Design the plate that closes one end of a positioning stage and stops its carriage if the control fails, when two bumpers push outwards on it with about 1800 N each. Measured from the base's end face, the stage's centre line and the optical table, the base is 137 mm wide and ends in a ledge 12.5 mm high and 10.5 long with M4 threads 4 mm in at ±50, the bumpers' 10 mm round posts seat 9 mm in at ±62.5 and 24 mm up, each on an M3 screw, and 2 mm side covers lie against the base, 36.5 mm high and ending 0.25 mm short of it. Only the base may bear on the table, fixtures pass 48 mm up, and the plate may stand 5 mm beyond the base; 250 a year.

The blow sets the screws. 3600 N acts 11.5 mm above the ledge, and the screws sit 4 mm from its outer edge: 3600 × 11.5 / 4 / 2 = 5.2 kN each. M4 of class 10.9 holds 7.3 kN. Their heads sink 5.5 mm, leaving 27 mm of solid aluminium clamped on the ledge.

The plate is milled, 13 mm thick and 141 wide. It runs from 0.5 mm above the table to 45, under passing fixtures. Rebates 10.7 mm deep fit over the ledge and the cover ends, with a 2.3 mm lip outside that hides the joints. Small round reliefs clear the cover's upper corners, which a cutter could not leave square.

Each bumper post stands in a 10.2 mm seat, 1.5 deep, which keeps it in place sideways, with an M3 thread behind. The two upper corners are bevelled by 3 mm. Four more M3 threads, two on top and two in the end face, are left free.

CAD program (CadQuery, mm):

```python
"""End plate. X counts from the middle of the base, whose end face is at 205.5, and Z from the table."""

import cadquery as cq

PITCH = {2: 0.4, 3: 0.5, 4: 0.7, 6: 1}
CLEAR = {2: 2.4, 3: 3.4, 4: 4.5, 6: 6.6}
CBORE = {3: (6.5, 3.3), 4: (8, 4.3), 6: (11, 7)}  # diameter, depth
THREAD_DEPTH = 6.5  # blind threads
WIDTH, HALF_BED = 141, 195
STROKE = 160  # between the bumpers: 150 of travel and 5 of overrun at each end
BREAK = 0.3
SKIRT_Z = 0.5  # the covers and this plate stay clear of the table, so that only the base bears on it
BLOCK_L = 57
BLOCK_X = 59
BUMPER_Y = 62.5
BUMPER_Z = 24
BUMPER_PROUD = 11
STOP_D = 10
STOP_L = 18
BUMPER_X = STROKE / 2 + BLOCK_X + BLOCK_L / 2
STOP_X = BUMPER_X + BUMPER_PROUD + STOP_L
COVER_H = 36
COVER_T = 2
BASE_L = 411
BASE_W = WIDTH - 2 * COVER_T
FLOOR_Z = 12.5
END_SCREW_X, END_SCREW_Y, END_SINK = 201.5, 50, 5.5
END_T, END_H, END_CHAMFER = 13, 45, 3
FIT = 0.2  # room beyond the base's end, over the covers and on the posts' diameter
REBATE_X, REBATE_Z, REBATE_RELIEF = BASE_L / 2 + FIT, SKIRT_Z + COVER_H + FIT, 3
ACCESSORY_Y, FACE_HOLE_Y, FACE_HOLE_Z = 25, 37.5, 22


def tapped(holes, m, depth=THREAD_DEPTH):
    return holes.cboreHole(m - PITCH[m], m, depth, depth + 3 * PITCH[m])


def end_profile():
    y, c = WIDTH / 2, END_CHAMFER
    return (
        cq.Workplane("YZ", origin=(HALF_BED, 0, 0))
        .polyline([(-y, SKIRT_Z), (y, SKIRT_Z), (y, END_H - c), (y - c, END_H), (c - y, END_H), (-y, END_H - c)])
        .close()
    )


plate = end_profile().extrude(END_T).faces("|X").edges().chamfer(BREAK)

# rebates for the base and the covers
relief = REBATE_RELIEF / 2
plate = (
    plate.copyWorkplane(cq.Workplane("YZ", origin=(HALF_BED, 0, 0)))
    .moveTo(0, 0)
    .lineTo(WIDTH / 2, 0)
    .lineTo(WIDTH / 2, REBATE_Z)
    .lineTo(BASE_W / 2, REBATE_Z)
    .threePointArc((BASE_W / 2 - relief, REBATE_Z - relief), (BASE_W / 2, REBATE_Z - REBATE_RELIEF))  # corner relief
    .lineTo(BASE_W / 2, FLOOR_Z)
    .lineTo(0, FLOOR_Z)
    .mirrorY()
    .cutBlind(REBATE_X - HALF_BED)
)

# top holes
top = cq.Workplane("XY", origin=(END_SCREW_X, 0, END_H))
plate = (
    plate.copyWorkplane(top)
    .pushPoints([(0, s * END_SCREW_Y) for s in (-1, 1)])
    .cboreHole(CLEAR[4], CBORE[4][0], END_SINK, END_H - FLOOR_Z)
)
plate = tapped(plate.copyWorkplane(top).pushPoints([(0, s * ACCESSORY_Y) for s in (-1, 1)]), 3)

# both bumpers' places, facing the carriage
bumpers = [(0, s * BUMPER_Y) for s in (-1, 1)]
plate = (
    plate.copyWorkplane(cq.Workplane("ZY", origin=(HALF_BED, 0, BUMPER_Z)))
    .pushPoints(bumpers)
    .hole(STOP_D + FIT, STOP_X - HALF_BED)
)
plate = tapped(plate.copyWorkplane(cq.Workplane("ZY", origin=(STOP_X, 0, BUMPER_Z))).pushPoints(bumpers), 3)

# threads through the outer face
plate = (
    plate.copyWorkplane(cq.Workplane("YZ", origin=(HALF_BED + END_T, 0, FACE_HOLE_Z)))
    .pushPoints([(s * FACE_HOLE_Y, 0) for s in (-1, 1)])
    .hole(3)
)

result = plate
```
